A drone's folding propeller holds two blades between a hub and this upper plate.

Datum: rotor axis, at the top of the hub's block, on which the plate lies.
- The block is 31 mm long and 40 wide. Four M4 screws pass through it on a 31 mm circle, at 45°.
- The blades pivot 37 mm to each side of the axis, on steel bushes 10 mm outside that end 2.3 mm above the datum, with 0.3 mm chamfers.
- An M6 bolt through each bush must clamp the blade's root and its washers, not the bush.
- Each blade pulls outward with 5.5 kN at full throttle. Hub and plate share it equally.
- Spray, dust, endless starts and stops.
- 960 a year.

Half of each blade's pull, 2.75 kN, comes into this plate through the end of a bush. So the bush gets a proper seat, 10 mm across and 2.5 deep. Less the bush's chamfer, 2 mm of height bears: about 138 MPa, half of what 6061-T6 yields at.

The seat is 0.2 mm deeper than the bush reaches. The M6 bolt therefore squeezes root and washers and never bottoms on the steel.

At 4 mm thick the plate keeps a 1.5 mm floor over each seat. The two pulls cancel through it: across a pivot some 82 mm² remain, which gives 33 MPa. The outline is 40 mm wide at the block and narrows toward ends 50 mm from the axis, with the top edge chamfered by 1 mm.

Milling suits it: outline and clamping holes from above, then seats and pivot holes together from below, so that they share one axis. A 12 mm hole opens the middle.

The model, in CadQuery:

```python
"""Hub cap."""

import cadquery as cq

CLEAR = {2.5: 2.9, 3: 3.4, 4: 4.5, 5: 5.5, 6: 6.6}

PIVOT_X = 37
HUB_W = 40
HUB_END_R = 13
HUB_BLOCK = 31
HUB_CAP_T = 4
BLADE_BUSH = (6.2, 10)
BUSH_SEAT = 2.5  # the bush stands in hub and cap and carries the blade's pull, which the bolt's thread would not bear
PIVOTS = [(-PIVOT_X, 0), (PIVOT_X, 0)]

end, waist = PIVOT_X + HUB_END_R, HUB_W / 2
half = [
    (-end, HUB_END_R - 1),
    (-HUB_BLOCK / 2 + 4, waist),
    (HUB_BLOCK / 2 - 4, waist),
    (end, HUB_END_R - 1),
]

cap = (
    cq.Workplane("XY")
    .polyline(half + [(x, -y) for x, y in reversed(half)])
    .close()
    .extrude(HUB_CAP_T)
    .edges("|Z and (<X or >X)")
    .fillet(10)
    .edges("|Z and (<Y or >Y)")
    .fillet(20)
    .faces(">Z")
    .edges()
    .chamfer(1)
)

cap = (
    cap.faces(">Z")
    .workplane(origin=(0, 0, 0))
    .pushPoints([(0, 0)])
    .hole(12)
    .faces(">Z")
    .workplane(origin=(0, 0, 0))
    .polarArray(31 / 2, 45, 360, 4)
    .hole(CLEAR[4])
    .faces("<Z")
    .workplane(origin=(0, 0, 0))
    .pushPoints(PIVOTS)
    .cboreHole(6.1, BLADE_BUSH[1], BUSH_SEAT)
)

result = cap
```
